This upright wall of a removable hood covers the drive at the front of a driverless truck; 40 are made a year. The datum is the foot of the wall at the front, on the centreline. It stands on a plate that rises 14° to the rear and has two slots, 25 x 6.8 mm, 72 mm to each side. Behind, it meets the edges of two side walls, 790 mm apart outside, which run from 241 mm back and 62 mm up to 305 mm back and 540 mm up. A flat lid, welded on, slopes up 19° to the rear, to 510 mm at the side walls' upper end. Inside, a deck 70 to 86 mm up begins 63 mm back, 356 mm wide, and widens to 774 mm at 251 mm back. Once the console that overhangs the lid is off, one person must be able to take the hood away quickly; a single knob in the lid holds it down.

With only one knob at the top, the foot must locate itself. Two tabs, 24 mm wide and 10 mm long, drop into the slots and taper to 16 mm at their tips, so they find their way in. Lifted by little more than the tabs' length, the hood pulls away forward.

The wall carries no load, so 1.9 mm DC01 is enough and keeps it light to handle. It is one laser-cut blank, rolled at 250 mm radius on either side of a flat front and at 110 mm into the sides, which stiffens the thin sheet without ribs. Powder coating follows once the lid is on.

The sides reach 784 mm apart, just inside the side walls, and stop 1.5 mm short of their sloping edges. The wall leans back 5°. Its lower edge is cut square to the sheet, so the inner edge stands on the sloping plate.

The part in CadQuery (millimetres):

```python
"""Hood wall. x runs to the rear and z up; the brief's datum lies at x = -838, y = 0, z = 275.2."""

from math import atan, cos, degrees, radians, sin, tan
import cadquery as cq

SKIN = 1.9
SIDES = (-1, 1)
DECK_Z, DECK_FLAT_X, DECK_R, DECK_SWEEP = 855, -205, 1350, 13.5
LIP_X = -533
SEAM_X = -597  # the lower end of the side walls' sloping edges
NOSE_X = -975
NOSE_Z = 243
NOSE_SLOPE = 14
HOOD_X, HOOD_HALF, HOOD_FRONT, HOOD_ANGLE, HOOD_FRONT_R, HOOD_SIDE_R = -838, 392, 178, 40, 250, 110
HOOD_LEAN, HOOD_SLOPE, HOOD_TOP_Z, HOOD_GAP = 5, 19, 785, 1.5
HOOD_TAB_Y = 72
HOOD_TAB = (24, 10)
HOOD_TAB_LEAD = 4


def slope(angle):
    return tan(radians(angle))


def mirrored(half):
    """An outline's half followed by its image across the x axis."""
    return [*half, *((x, -y) for x, y in reversed(half))]


def ramp(x, z, angle):
    """A seat on the centre plane that rises to the rear."""
    return cq.Location((x, 0, z), (0, -angle, 0))


def block(x, y, z, seat):
    """A box between pairs of limits."""
    return (
        cq.Workplane(cq.Plane(seat))
        .workplane(offset=z[0])
        .moveTo(sum(x) / 2, sum(y) / 2)
        .rect(x[1] - x[0], y[1] - y[0])
        .extrude(z[1] - z[0])
    )


def span(size, centre=0):
    return centre - size / 2, centre + size / 2


def rolled(prism, along, t):
    """A rolled wall: the outside of a trimmed prism, thickened inward so that every edge is square to the sheet."""
    skin = prism.faces().filter(lambda f: abs(f.normalAt().dot(along)) < 1e-6).vals()
    panels = [cq.Solid.makeSolid(f.thicken(-t).Shells()[0]) for f in skin]
    return cq.Workplane(obj=panels[0].fuse(*panels[1:]).clean())


SEAM_Z = NOSE_Z + (SEAM_X - NOSE_X) * slope(NOSE_SLOPE)
DECK_KNEE_X = DECK_FLAT_X - DECK_R * slope(DECK_SWEEP / 2)
LIP_Z = DECK_Z - (DECK_KNEE_X - LIP_X) * slope(DECK_SWEEP)
SEAM_LEAN = degrees(atan((LIP_X - SEAM_X) / (LIP_Z - SEAM_Z)))

HOOD_LINE = mirrored([(0, -HOOD_FRONT), ((HOOD_HALF - HOOD_FRONT) * slope(HOOD_ANGLE), -HOOD_HALF), (500, -HOOD_HALF)])
NOSE = ramp(NOSE_X, NOSE_Z - 2, NOSE_SLOPE)  # the top of the nose plate, the sloping plate under the wall
HOOD_FOOT = cq.Location((HOOD_X, 0, NOSE_Z - 2 + (HOOD_X - NOSE_X) * slope(NOSE_SLOPE)), (0, HOOD_LEAN, 0))
HOOD_TOP = ramp(LIP_X, HOOD_TOP_Z, HOOD_SLOPE)
HOOD_SECTION = (
    cq.Sketch()
    .polygon([*HOOD_LINE, HOOD_LINE[0]])
    .vertices(">>X[1]")
    .fillet(HOOD_SIDE_R)
    .reset()
    .vertices("<X")
    .fillet(HOOD_FRONT_R)
    .reset()
)
HOOD_AXIS = cq.Vector(sin(radians(HOOD_LEAN)), 0, cos(radians(HOOD_LEAN)))
SEAM = cq.Location((SEAM_X - HOOD_GAP, 0, SEAM_Z), (0, SEAM_LEAN, 0))

seat = SKIN * slope(NOSE_SLOPE + HOOD_LEAN)  # the wall's inner edge stands on the nose plate
trim = (
    block((-600, 0), span(1000), span(1400), SEAM)
    .cut(block(span(2000), span(1200), (-800, seat), NOSE))
    .cut(block(span(2000), span(1200), (-SKIN, 800), HOOD_TOP))
)
prism = (
    cq.Workplane(cq.Plane(HOOD_FOOT))
    .workplane(offset=-100)
    .placeSketch(HOOD_SECTION)
    .extrude(900)
    .intersect(trim)
)
wall = rolled(prism, HOOD_AXIS, SKIN)

half, tip = HOOD_TAB[0] / 2, -HOOD_TAB[1]
edge = [(half, 5), (half, tip + 1.5 * HOOD_TAB_LEAD), (half - HOOD_TAB_LEAD, tip)]
tab = cq.Workplane("YZ").polyline([*edge, *((-y, z) for y, z in reversed(edge))]).close().extrude(SKIN)
for side in SIDES:
    wall = wall.union(cq.Workplane(obj=tab.val().moved(HOOD_FOOT * cq.Location((0, side * HOOD_TAB_Y, 0)))))

result = wall
```
